One plate closes the stern of a twin-hulled survey boat and carries two outboards. The hull around it is marine aluminium, 5 mm in the bottom and 4 mm in the sides, in salt water. Twelve a year.

Positions are mm from the middle of the top edge: across / down the plate.

- Hull outline, each side: top corner 1106/0, outer chine 1041/630, keel 650/830, inner chine 290/646. Between the hulls it ends at 296, level with the motor well's floor.
- Engines at 650 hang over an edge at 219. They need it free from 420 outward to the well's wall, which meets the plate at 882 there and at 901 at the top.
- Upper engine bolts, M12: 530 and 770/257. A separate 20 mm pad, 296 wide, takes the lower ones and most of each engine's 750 N m.
- Guard bolts, M10: 320 and 1030, at 34 and 154.
- Drain bosses, 28 diameter: 650/804.
- The well must empty itself.

The plate must join both hulls, seat the engines and let water out. I cut it by laser from 5052-H32, which welds to the hull and resists salt water. It is 5 mm thick like the bottom, since the pads take most of the engine moment.

It stays in one piece, 2,213 mm wide, so the tongue between the engines runs unbroken into both hulls. Each notch is 462 wide at its foot. Its outboard edge follows the well's wall, and its inboard corner has a 40 mm radius to spread the stress at the root of the tongue.

Of the engine bolts, only the upper ones pass through, in 13.5 holes. The guards get 11 mm holes and the drain bosses 28.3.

Two 100 x 30 scuppers sit at 420/279. Their lower edges are about 2 mm above the well floor, so little water stays behind, and they end 32 mm short of the engine pads.

The model, in CadQuery:

```python
"""Transom, as it stands in the boat: x forward, y to port, z up. The middle of its top edge, on the inner face, is at (0, 0, 1015), and the plate slopes forward 11 degrees toward its foot."""

import math
import cadquery as cq


def sin(a):
    return math.sin(math.radians(a))


def cos(a):
    return math.cos(math.radians(a))


def tan(a):
    return math.tan(math.radians(a))


SIDES = (1, -1)  # port, starboard
STARBOARD = (0, -1, 0)
CLEAR = {10: 11, 12: 13.5}  # clearance holes, ISO 273
BOTTOM_T = 5
KNUCKLE_Y, KNUCKLE_Z, FLARE = 1110, 1050, 6
TRANSOM_Z, RAKE = 1015, 11
HULL_Y, INNER_Y = 650, 290  # keel and tunnel side
KEEL_X, KEEL_Z, KEEL_DROP = 3060, 160, 0.014
RULING_AFT, DEADRISE = 2.1, 0.53  # run and rise of the bottom's straight lines, a unit outboard
ROOF_Z = 724  # top of the tunnel roof
WELL_Y, NOTCH_Y, NOTCH_Z = 822, 420, 800
SPLAY_X, SPLAY = 170, 25  # from here aft the wings turn outward, clear of a trimmed engine on full lock
DRAIN_D = 28
TRANSOM_DRAIN_Z = 226
GUARD_Z = 935
GUARD_Y = (320, 1030)
GUARD_FOOT_T = 8
GUARD_BOLTS = (-75, 45)  # along the transom from the guard's end
ENGINE_BOLTS = [(y, -38) for y in (-120, 120)]


def transom_x(z):
    return (TRANSOM_Z - z) * tan(RAKE)


def on_transom(y, z):
    """On the transom's inner face: x to starboard, y up its slope, z aft."""
    return cq.Workplane(
        cq.Plane(origin=(transom_x(z), y, z), xDir=STARBOARD, normal=(-cos(RAKE), 0, -sin(RAKE)))
    )


def splay_y(x):
    return WELL_Y + (SPLAY_X - x) * tan(SPLAY)


# the vee bottom where it meets the raked transom: height at the keel, and rise a unit outboard
level = 1 - KEEL_DROP * tan(RAKE)
keel_z = (KEEL_Z + KEEL_DROP * (KEEL_X - TRANSOM_Z * tan(RAKE))) / level
rise = (DEADRISE - KEEL_DROP * RULING_AFT) / level

# the flared side, at the bottom and at the top edge
chine_y = (KNUCKLE_Y + (keel_z - rise * HULL_Y - KNUCKLE_Z) * tan(FLARE)) / (1 - rise * tan(FLARE))
top_y = KNUCKLE_Y + (TRANSOM_Z - KNUCKLE_Z) * tan(FLARE)

port = [
    (INNER_Y, ROOF_Z),
    (INNER_Y, keel_z + rise * (HULL_Y - INNER_Y)),
    (HULL_Y, keel_z),
    (chine_y, keel_z + rise * (chine_y - HULL_Y)),
    (top_y, TRANSOM_Z),
]
section = port + [(-y, z) for y, z in reversed(port)]

plate = (
    on_transom(0, TRANSOM_Z)
    .polyline([(-y, (z - TRANSOM_Z) / cos(RAKE)) for y, z in section])
    .close()
    .extrude(BOTTOM_T)
)

for s in SIDES:
    pad = on_transom(s * HULL_Y, NOTCH_Z)

    # engine notch
    top, foot = (s * (HULL_Y - splay_y(transom_x(NOTCH_Z + h * cos(RAKE)))) for h in (300, 0))
    inner = s * (HULL_Y - NOTCH_Y)
    notch = (
        cq.Sketch()
        .polygon([(top, 300), (foot, 0), (inner, 0), (inner, 300), (top, 300)])
        .vertices(cq.selectors.NearestToPointSelector((foot, 0, 0)))
        .fillet(15)
        .reset()
        .vertices(cq.selectors.NearestToPointSelector((inner, 0, 0)))
        .fillet(40)
        .reset()
    )
    plate = plate.cut(pad.placeSketch(notch).extrude(BOTTOM_T))

    plate = plate.cut(
        on_transom(s * HULL_Y, NOTCH_Z).pushPoints(ENGINE_BOLTS).circle(CLEAR[12] / 2).extrude(BOTTOM_T)
    )
    plate = plate.cut(
        on_transom(s * HULL_Y, NOTCH_Z).center(s * 230, -60).slot2D(100, 30).extrude(BOTTOM_T)  # scupper
    )

    for y in GUARD_Y:
        plate = plate.cut(
            on_transom(s * y, GUARD_Z + (BOTTOM_T + GUARD_FOOT_T - 2) * sin(RAKE))
            .pushPoints([(0, z) for z in GUARD_BOLTS])
            .circle(CLEAR[10] / 2)
            .extrude(BOTTOM_T)
        )

    plate = plate.cut(
        on_transom(s * HULL_Y, TRANSOM_DRAIN_Z).circle(DRAIN_D / 2 + 0.15).extrude(BOTTOM_T)
    )

result = plate
```
